The body of a hotplate stirrer carries its motor, controls and 350 C plate under a 4 kg vessel and spills; 4,000 a year. In mm from the rotor axis and bench (x right, y rear, z up), it takes M3 screws at z 71 on a 139 square for spacers, at z 65 on an 82 square for the motor and at (4,-66), (-58,0) and (64,14) for wiring, M4 earth screws at (-20,62) and (-50,56), an 86 rotor opening, leads at (±67,46), a 10 grommet at (-10,73), and a 1.5 bottom sheet at z 7 on M3 screws at x ±80, y -123, -8 and 78. Its front takes M7 and M10 controls 88 apart, light pipes 8 above and 9 below their midpoint, a circuit board on countersunk M3 screws at x -66 and 12, 12 above and 17 below it, and a 0.5 overlay 164 wide; its rear takes a 27.5x31.5 inlet at x 15 with M3 screws 36 apart and a 19.5x13.1 snap-in switch at x -25, z 35.

Heat, spills and earth screws call for metal, and 4,000 a year repays a die. The body is die-cast in A380, drilled and tapped in a jig, and powder coated with threads and earth faces masked. Side walls are 3 mm with 1.2 degrees of draft, and the bottom is open so that the core can leave.

The panel leans back 25 degrees towards the user's eyes. Above it a ridge stands 9 mm over the deck and stops a spill from running onto the controls. The rotor opening has a rim 5 mm high and 3 mm thick. Water stands about 3 mm deep on flat paint, and so up to 3.8 mm over the deck where it lies on the 0.8 mm heat shield; it would run into a flush opening and drip onto the motor and mains wiring, but the rim stands 1.2 mm above it. The designer of the heat shield that lies on the deck is asked to widen its hole from 86 to 96 mm, which clears the rim's rounded root by 0.9 mm. The grommet's lip stands only 2 mm high, so its bore is filled with silicone once the earth lead and the thermostat's capillary are through it.

A 3 mm deck is too thin for good M3 threads, so bosses below it lengthen them to 6 mm at the motor and 8 mm at the spacers. The bottom sheet's screws enter columns that merge with the side walls and corners. The sheet lies in a 1.5 mm rebate, whose ledge takes the load from the feet.

A slide forms the rear windows. Round the switch the wall is recessed to 1.5 mm for its barbs.

The part in FreeCAD (millimetres):

```python
"""Housing."""

import FreeCAD as App
import Part
from FreeCAD import Vector
from math import asin, copysign, cos, pi, radians, sin, sqrt, tan


def square(pitch):
    return [(x * pitch / 2, y * pitch / 2) for x in (-1, 1) for y in (-1, 1)]


def pair(middle, pitch):
    return [(middle[0] + side * pitch / 2, middle[1]) for side in (-1, 1)]


CLEAR = {3: 3.4, 4: 4.5}
PITCH = {3: 0.5, 4: 0.7}
SUNK_HEAD = 2.24  # ISO 10642, in diameters
FOOT_H = 7
BASE_T = 1.5
LIP = 1.5
WIDTH, FRONT_Y, REAR_Y = 173, -131, 86
EDGE_R, DRAFT = 2.5, 1.2
CHIN_W, CHIN_BOW, CHIN_BLEND = 131, 9, 10
RIDGE_Z, RIDGE_Y, RIDGE_DRAFT = 80, -94, 5
DECK_Z, WELL_D = 71, 86
RIM_H = 5  # a rim round the well keeps spills out
WALL, PANEL_WALL, ROOT_R = 3, 4, 1
BOSS_D, BOSS_DRAFT = {3: 7, 4: 9, WELL_D: WELL_D + 2 * WALL}, 4  # by bore; the widest is the well's rim
SPACER_BOSS_H, BRACKET_BOSS_H = 5, 3
EARTH_BOSSES, EARTH_BOSS_H, EARTH_THREAD = [(-20, 62), (-50, 56)], 10, 9  # one for the inlet's earth, one for the plate's
CLIPS = [(4, -66), (-58, 0)]
BLOCK_AT = (64, 14)
COLUMN_X, COLUMN_Y = 80, (FRONT_Y + 8, -8, REAR_Y - 8)
COLUMN_W, COLUMN_THREAD = 6, 8  # columns in the corners and side walls take the base screws
BASE_SCREWS = [(side * COLUMN_X, y) for y in COLUMN_Y for side in (-1, 1)]
CEILING_Z = DECK_Z - WALL
SLOPE = 25
PANEL = App.Placement(Vector(0, -121, 57.5), App.Rotation(Vector(1, 0, 0), 90 - SLOPE))
OVERLAY_W, OVERLAY_TOP, OVERLAY_BOTTOM = 164, 20, -20.5
OVERLAY_CHORD, OVERLAY_BOW = 129, 19
OVERLAY_T, OVERLAY_PLAY = 0.5, 0.3
KNOB_X = 44
STIR_AT, HEAT_AT = (-KNOB_X, 0), (KNOB_X, 0)
LAMPS = [(0, 8), (0, -9)]
PIPE_D = 2.8
LENS_PLAY = 0.2
POT_BUSH = 7
THERMOSTAT_BUSH = 10
BUSH_PLAY = 0.5
POT_KEY_X = -7.8
THERMOSTAT_KEY_X = -12
PANEL_HOLES = {POT_BUSH + BUSH_PLAY: [STIR_AT], THERMOSTAT_BUSH + BUSH_PLAY: [HEAT_AT], PIPE_D + LENS_PLAY: LAMPS,
               CLEAR[3]: [(POT_KEY_X - KNOB_X, 0), (THERMOSTAT_KEY_X + KNOB_X, 0)]}
FACE = PANEL * App.Placement(Vector(0, 0, -OVERLAY_T), App.Rotation())
REAR = App.Placement(
    Vector(0, REAR_Y, FOOT_H),
    App.Rotation(Vector(1, 0, 0), DRAFT - 90) * App.Rotation(Vector(0, 0, 1), 180),
)
INLET_AT, INLET_CUT = (-15, 28), (27.5, 31.5)  # IEC 60320 C14 with fuse drawer
INLET_PITCH = 36
SWITCH_AT, SWITCH_CUT = (25, 28), (19.5, 13.1)  # standard 21 x 15 rocker, with room for the powder coat
SWITCH_RECESS, SWITCH_WALL = (24, 18), 1.5  # its barbs take a panel of 2 at most
INLET_SCREWS = pair(INLET_AT, INLET_PITCH)
SPACERS = square(139)
LEAD_X = 67
LEAD_Y = 46
LEADS = [(LEAD_X, LEAD_Y), (-LEAD_X, LEAD_Y)]  # one heater lead in each string of beads: live on the right; neutral on the left
LEAD_HOLE = 5
WAY_AT = (-10, 73)
WAY_HOLE = 10
BRACKET_SCREWS = square(82)
BOARD_SCREWS = [(x, y) for x in (-12, 66) for y in (-17, 12)]
PANEL_SCREWS = [(-x, y) for x, y in BOARD_SCREWS]


def tapped(d, depth):
    """A blind thread above z = 0, with the tap drill running on for three pitches."""
    drill = Part.makeCylinder((d - PITCH[d]) / 2, depth + 3 * PITCH[d])
    return Part.makeCylinder(d / 2, depth).fuse(drill)


def boss(d, height):
    """A drafted boss with a rounded root, hanging from z = 0."""
    tip, root = BOSS_D[d] / 2, BOSS_D[d] / 2 + height * tan(radians(BOSS_DRAFT))
    stud = Part.makeCone(tip, root, height, Vector(0, 0, -height)).fuse(Part.makeCylinder(root + 1, 1))
    return stud.makeFillet(0.8, [e for e in stud.Edges if abs(e.Length - 2 * pi * root) < 0.001])


def corner(x, y, r=0):
    """Start, middle and end of a rounded corner, counterclockwise round the origin."""
    cut = r * (1 - sqrt(0.5))
    points = [
        (x, y - copysign(r, y)),
        (x - copysign(cut, x), y - copysign(cut, y)),
        (x - copysign(r, x), y),
    ]
    return points if x * y > 0 else points[::-1]


def outline(arcs, z):
    """A closed wire at height z through the arcs, with lines between them."""
    arcs = [[Vector(x, y, z) for x, y in arc] for arc in arcs]
    edges = []
    for (start, middle, end), following in zip(arcs, arcs[1:] + arcs[:1]):
        if (end - start).Length > 1e-6:
            edges.append(Part.Arc(start, middle, end).toShape())
        if (following[0] - end).Length > 1e-6:
            edges.append(Part.LineSegment(end, following[0]).toShape())
    return Part.Wire(edges)


def rectangle(width, length, z, r=0):
    x, y = width / 2, length / 2
    return outline([corner(x, -y, r), corner(x, y, r), corner(-x, y, r), corner(-x, -y, r)], z)


def footprint(inset, z, draft=0, corner_r=0):
    """The housing's outline at height z, drawn in all round by the draft."""
    x, near, far = WIDTH / 2 - inset - draft, FRONT_Y + inset + draft, REAR_Y - inset - draft
    r = corner_r - draft if corner_r else 0

    # the chin's arc and the blends beside it keep their centres
    chin_r, blend_r = (CHIN_W ** 2 / 4 + CHIN_BOW ** 2) / (2 * CHIN_BOW), CHIN_BLEND + inset
    reach = chin_r + blend_r
    blend_x, blend_y = sqrt(reach ** 2 - (reach - CHIN_BOW) ** 2), FRONT_Y + inset - blend_r
    chin_y = FRONT_Y + inset - CHIN_BOW + chin_r
    turn = asin(blend_x / reach)
    chin_r, blend_r = chin_r - draft, blend_r + draft
    joint_x, joint_y = chin_r * sin(turn), chin_y - chin_r * cos(turn)
    middle_x, middle_y = blend_x - blend_r * sin(turn / 2), blend_y + blend_r * cos(turn / 2)

    return outline(
        [
            corner(x, near, r),
            corner(x, far, r),
            corner(-x, far, r),
            corner(-x, near, r),
            [(-blend_x, near), (-middle_x, middle_y), (-joint_x, joint_y)],
            [(-joint_x, joint_y), (0, chin_y - chin_r), (joint_x, joint_y)],
            [(joint_x, joint_y), (middle_x, middle_y), (blend_x, near)],
        ],
        z,
    )


def drafted(inset, height, corner_r=0):
    """A block on the footprint that narrows upward."""
    top = footprint(inset, FOOT_H + height, height * tan(radians(DRAFT)), corner_r)
    return Part.makeLoft([footprint(inset, FOOT_H, 0, corner_r), top], True, True)


def overlay_outline(play=0):
    x, near, far = OVERLAY_W / 2 + play, OVERLAY_BOTTOM - play, OVERLAY_TOP + play
    bow = [(-OVERLAY_CHORD / 2, near), (0, near - OVERLAY_BOW), (OVERLAY_CHORD / 2, near)]
    return outline([corner(x, near), corner(x, far), corner(-x, far), corner(-x, near), bow], 0)


def housing_form(wall, panel_wall):
    """The housing's outside or, with walls, the room in it."""
    step_y, step_z = RIDGE_Y - wall, DECK_Z - wall
    rise = RIDGE_Z - DECK_Z + 1
    before_panel = Part.makeBox(2 * WIDTH, 2 * WIDTH, WIDTH, Vector(-WIDTH, -WIDTH, -panel_wall))
    before_panel.Placement = PANEL
    profile = [(step_y, step_z), (REAR_Y, step_z), (REAR_Y, step_z + rise),
               (step_y - rise * tan(radians(RIDGE_DRAFT)), step_z + rise), (step_y, step_z)]
    above_deck = Part.Face(Part.makePolygon([Vector(-WIDTH, y, z) for y, z in profile])).extrude(Vector(2 * WIDTH, 0, 0))
    form = drafted(wall, RIDGE_Z - wall - FOOT_H).cut(before_panel).cut(above_deck)

    def is_sharp(edge):
        # the upright seams beside the chin are smooth
        upright_or_foot = edge.BoundBox.ZMin < FOOT_H + 1
        at_chin = abs(edge.CenterOfMass.x) < CHIN_W / 2 + CHIN_BLEND
        return edge.CenterOfMass.z > FOOT_H + 1 and not (upright_or_foot and at_chin)

    return form.makeFillet(ROOT_R if wall else EDGE_R, [e for e in form.Edges if is_sharp(e)])


def base_columns():
    """The columns for the base screws, widening upward."""
    columns = []
    spread = RIDGE_Z * tan(radians(DRAFT))
    for y, end in zip(COLUMN_Y, (-1, 0, 1)):
        length = (1 + abs(end)) * COLUMN_W
        foot = rectangle(2 * COLUMN_W, length, 0, 2.5)
        top = rectangle(2 * (COLUMN_W + spread), length + 2 * spread, RIDGE_Z, 2.5 + spread)
        column = Part.makeLoft([foot, top], True, True)
        for side in (-1, 1):
            columns.append(column.translated(Vector(side * (COLUMN_X + COLUMN_W / 2), y + end * COLUMN_W / 2, FOOT_H + BASE_T)))
    return columns


def housing_room():
    """What the die's core forms: the room, less columns and bosses."""
    form, columns = housing_form(WALL, PANEL_WALL), base_columns()

    # round the roots, where the columns meet the walls and the ceiling
    own_edges = Part.makeCompound(form.Edges + [e for column in columns for e in column.Edges])

    def is_root(edge):
        middle = Part.Vertex(edge.valueAt((edge.FirstParameter + edge.LastParameter) / 2))
        return edge.CenterOfMass.z > FOOT_H + 2 * BASE_T and own_edges.distToShape(middle)[0] > 0.01

    room = form.cut(columns)
    room = room.makeFillet(ROOT_R, [e for e in room.Edges if is_root(e)])

    for places, d, height in ((SPACERS, 3, SPACER_BOSS_H), (BRACKET_SCREWS + CLIPS + [BLOCK_AT], 3, BRACKET_BOSS_H), (EARTH_BOSSES, 4, EARTH_BOSS_H)):
        stud = boss(d, height)
        room = room.cut([stud.translated(Vector(x, y, CEILING_Z)) for x, y in places])

    well_h = RIM_H + WALL + 1
    well = Part.makeCone(
        WELL_D / 2 + well_h * tan(radians(BOSS_DRAFT)), WELL_D / 2, well_h, Vector(0, 0, DECK_Z + RIM_H - well_h)
    )
    base = drafted(LIP, BASE_T, ROOT_R)
    return room.fuse(well).fuse(base)


def rear_windows():
    windows = []
    for place, size, depth in ((INLET_AT, INLET_CUT, WALL), (SWITCH_AT, SWITCH_CUT, WALL), (SWITCH_AT, SWITCH_RECESS, WALL - SWITCH_WALL)):
        spread = 2 * (depth + 1) * tan(radians(BOSS_DRAFT))
        inner = rectangle(size[0], size[1], -depth)
        outer = rectangle(size[0] + spread, size[1] + spread, 1)
        window = Part.makeLoft([inner, outer], True, True)
        window.Placement = REAR * App.Placement(Vector(place[0], place[1], 0), App.Rotation())
        windows.append(window)
    return windows


def housing_outside():
    recess = Part.Face(overlay_outline(OVERLAY_PLAY)).extrude(Vector(0, 0, 2 * OVERLAY_T))
    recess.Placement = FACE
    x, top = OVERLAY_W / 2 + OVERLAY_PLAY, OVERLAY_TOP + OVERLAY_PLAY
    profile = [(top, 0), (top, 1), (top + 1 / tan(radians(SLOPE - BOSS_DRAFT)), 1), (top, 0)]
    # the recess runs out upward
    runout = Part.Face(Part.makePolygon([Vector(-x, y, z) for y, z in profile])).extrude(Vector(2 * x, 0, 0))
    runout.Placement = FACE
    rim = boss(WELL_D, RIM_H).rotated(Vector(0, 0, 0), Vector(1, 0, 0), 180).translated(Vector(0, 0, DECK_Z))  # the room's well bores it
    return housing_form(0, 0).cut(recess).cut(runout).fuse(rim)


def holes(plane, places, d, depth):
    """Drills that go down from a plane."""
    down = plane.Rotation.multVec(Vector(0, 0, -1))
    return [Part.makeCylinder(d / 2, depth, plane.multVec(Vector(x, y, 0)), down) for x, y in places]


def countersinks(plane, places, d):
    """Right-angled countersinks that go down from a plane."""
    down = plane.Rotation.multVec(Vector(0, 0, -1))
    return [Part.makeCone(d / 2, 0, d / 2, plane.multVec(Vector(x, y, 0)), down) for x, y in places]


deck = App.Placement(Vector(0, 0, DECK_Z), App.Rotation())

housing = housing_outside().cut(housing_room()).cut(rear_windows())
housing = housing.cut(holes(deck, SPACERS + BRACKET_SCREWS + CLIPS + [BLOCK_AT], 3, WALL + SPACER_BOSS_H))
housing = housing.cut(holes(deck, LEADS, LEAD_HOLE, WALL))
housing = housing.cut(holes(deck, [WAY_AT], WAY_HOLE, WALL))

base_thread = tapped(3, COLUMN_THREAD)
for x, y in BASE_SCREWS:
    housing = housing.cut(base_thread.translated(Vector(x, y, FOOT_H + BASE_T)))
earth_thread = tapped(4, EARTH_THREAD)
for x, y in EARTH_BOSSES:
    housing = housing.cut(earth_thread.translated(Vector(x, y, CEILING_Z - EARTH_BOSS_H)))

for d, places in PANEL_HOLES.items():
    housing = housing.cut(holes(FACE, places, d, PANEL_WALL))
housing = housing.cut(holes(FACE, PANEL_SCREWS, CLEAR[3], PANEL_WALL))
housing = housing.cut(countersinks(FACE, PANEL_SCREWS, SUNK_HEAD * 3))
housing = housing.cut(holes(REAR, INLET_SCREWS, CLEAR[3], WALL + 1))

result = housing.removeSplitter()
Part.show(result)
```
